A shaft ends inside a hollow gear that spins faster than it does, and this bearing supports the shaft there. It belongs to the knee drive of a small robot.
- Gear: hardened steel, bore 6.4 mm, 8.75 mm across its tooth roots.
- Shaft: hardened and ground, 4.96 mm across, reaching 5.2 mm into the gear's end, with a 0.3 mm chamfer.
- A part that turns with the shaft passes 0.2 mm beyond the gear's end, so nothing may stand out.
- Side load: up to 130 N in a jump, little otherwise.
- Relative speed: up to 210 rad/s, in short bursts.
- Greased for life; 60,000 a year.

Only 0.7 mm of wall fits between shaft and gear, which rules out a rolling bearing. A plain bush of phosphor bronze, turned and reamed on the bar, runs well on a hardened shaft with grease.

It is 5 mm long and uses nearly all of the shaft's reach. With the chamfers taken off, 4.6 mm bears, so the peak pressure is 130 / (5 x 4.6) = 5.7 MPa. The sliding speed reaches 210 x 0.0025 = 0.5 m/s, but only in bursts.

The outside is 6.42 mm, a 0.02 mm press in the gear. Pressing closes the 5 mm bore by about as much, which still leaves some of the 0.04 mm play on the shaft. Chamfers of 0.2 mm inside and outside, at both ends, guide the pressing and the shaft, and let the bush go in either way round.

The model, in build123d:

```python
"""Pilot bush."""

from functools import cache
from build123d import *

PRESS = 0.02
SUN_BORE = 6.4
PILOT_BUSH = (5, 5)


def spun(profile):
    """A solid of revolution about Z. A point (r, z, radius) is a rounded corner."""
    with BuildPart() as solid:
        with BuildSketch(Plane.XZ) as section:
            Polygon(*(p[:2] for p in profile), align=None)
            for r, z, radius in (p for p in profile if len(p) > 2):
                fillet(section.vertices().sort_by_distance((r, z, 0))[0], radius)
        revolve(axis=Axis.Z)
    return solid.part


def bush_profile(bore, seat, length, lead=0.2):
    """A bush for pressing, with a lead-in at each end, outside and inside."""
    r, big = bore / 2, (seat + PRESS) / 2
    return [(r, lead), (r + lead, 0), (big - lead, 0), (big, lead), (big, length - lead), (big - lead, length), (r + lead, length), (r, length - lead)]


@cache
def make_pilot_bush():
    """In the knee drive's sun gear, under its teeth: the inner end of the knee shaft runs in it."""
    return spun(bush_profile(PILOT_BUSH[0], SUN_BORE, PILOT_BUSH[1]))


result = make_pilot_bush()
```
